Rice balls are pressed while they lie on a conveyor belt. This part supports the belt from below and turns it down at the front.

- Belt: 90 mm wide, 1 mm thick, fabric underside.
- Datum: the drive drum's axis. The drum is 80 mm in diameter, and the belt slides in a level plane at its top, 40 mm above the axis.
- The belt turns down 230 to 245 mm ahead of the axis and runs to an idler 30 mm in diameter, 206 mm ahead and 36 mm below. To tension the belt, the idler can be moved up to 8 mm forward or back.
- Three 8 mm cross rods carry the part, 69, 146 and 212 mm ahead and 2 mm above the axis. They are welded to it.
- Pressing load: up to 150 N on one ball 74.5 mm across, 107 or 191 mm ahead.
- Wet rice, daily washing.
- Yearly need: 200.

I need a smooth table that stays flat under 150 N, and a rounded front edge. One piece of 2 mm 304 sheet, laser-cut and folded, gives both without a separate nose bar.

The table is 88 mm wide over its folded sides, so the belt overhangs it by 1 mm each side. The nose and the rear end are 80 mm wide, and there the belt overhangs by 5 mm. Both sides fold down 48 mm, which stiffens it and gives holes for the rods. As a strip 80 mm wide and 70 mm long, it sees 150 × 80 / 8 = 1,500 N mm, or 32 MPa, and sags about 0.1 mm.

The front is bent to a 7 mm outside radius through 115°. The belt wraps it by about 104° with the idler in the middle of its travel, so the sheet's cut edge points away from the belt. With the idler right back the wrap is 110.3°, which still leaves almost 5°; with a bend of 110° the belt would just rub on that edge.

At the rear the table runs on over the drum, about 4 mm clear of it, to shorten the unsupported gap. The sides stop 4 mm ahead of the drum.

The model, in build123d:

```python
"""Belt bed. x runs to the right, y to the rear and z up; the drum's axis lies at y = 244, z = 143."""

import math
from build123d import *

UP, DOWN, LEFT, RIGHT, FORE, AFT = (Vector(v) for v in ((0, 0, 1), (0, 0, -1), (-1, 0, 0), (1, 0, 0), (0, -1, 0), (0, 1, 0)))
SIDES = (-1, 1)  # left and right
LOW = (Align.CENTER, Align.CENTER, Align.MIN)
BELT_T = 1
BELT_Z = 184
NOSE_Y = 12
NOSE_R = 7
DRUM_D = 80
DRUM_Y = 244
BED_T, BED_HALF, BED_BACK, BED_RODS, BED_ROD_Z, BED_ROD_D = 2, 44, 222, (32, 98, 175), 145, 8


def facing(point, way):
    """The place at a point whose z runs along way."""
    return Location(Plane(point, z_dir=way))


def block(x, y, z, mode=Mode.ADD):
    """A box between two values on each axis."""
    with Locations((min(x), min(y), min(z))):
        Box(*(abs(b - a) for a, b in (x, y, z)), align=Align.MIN, mode=mode)


def holes(points, way, d, depth, mode=Mode.SUBTRACT):
    with Locations(*(facing(p, way) for p in points)):
        Cylinder(d / 2, depth, align=LOW, mode=mode)


def flange(edge, out, toward, width, t, leg, angle=90, radius=None):
    """A bent flange. edge: the middle of the flat's edge, on the face inside the bend; out: the way the flat runs; toward: the side it folds to; leg: the straight after the bend."""
    r, a = radius or t, math.radians(angle)
    on = lambda q, turn: Vector(q * math.sin(turn), r - q * math.cos(turn))
    run = Vector(math.cos(a), math.sin(a)) * leg
    with BuildSketch(Plane(edge, x_dir=out, z_dir=out.cross(toward))) as section:
        with BuildLine():
            ThreePointArc(on(r, 0), on(r, a / 2), on(r, a))
            Polyline(on(r, a), on(r, a) + run, on(r + t, a) + run, on(r + t, a))
            ThreePointArc(on(r + t, a), on(r + t, a / 2), on(r + t, 0))
            Line(on(r + t, 0), on(r, 0))
        make_face()
    extrude(section.sketch, amount=width / 2, both=True)


BED_TOP = BELT_Z - BELT_T

bend, sides = 2 * BED_T, (22, DRUM_Y - DRUM_D / 2 - 4)
with BuildPart() as part:
    block((bend - BED_HALF, BED_HALF - bend), (NOSE_Y, BED_BACK), (BED_TOP - BED_T, BED_TOP))
    flange((0, NOSE_Y, BED_TOP - BED_T), FORE, DOWN, 2 * (BED_HALF - bend), BED_T, 10, 115, NOSE_R - BED_T)  # the belt wraps it by up to 110.3 degrees
    for s in SIDES:
        flange((s * (BED_HALF - bend), sum(sides) / 2, BED_TOP - BED_T), RIGHT * s, DOWN, sides[1] - sides[0], BED_T, BED_TOP - bend - BED_ROD_Z + 10)
    holes([(-BED_HALF, y, BED_ROD_Z) for y in BED_RODS], RIGHT, BED_ROD_D + 0.2, 2 * BED_HALF)

result = part.part
```
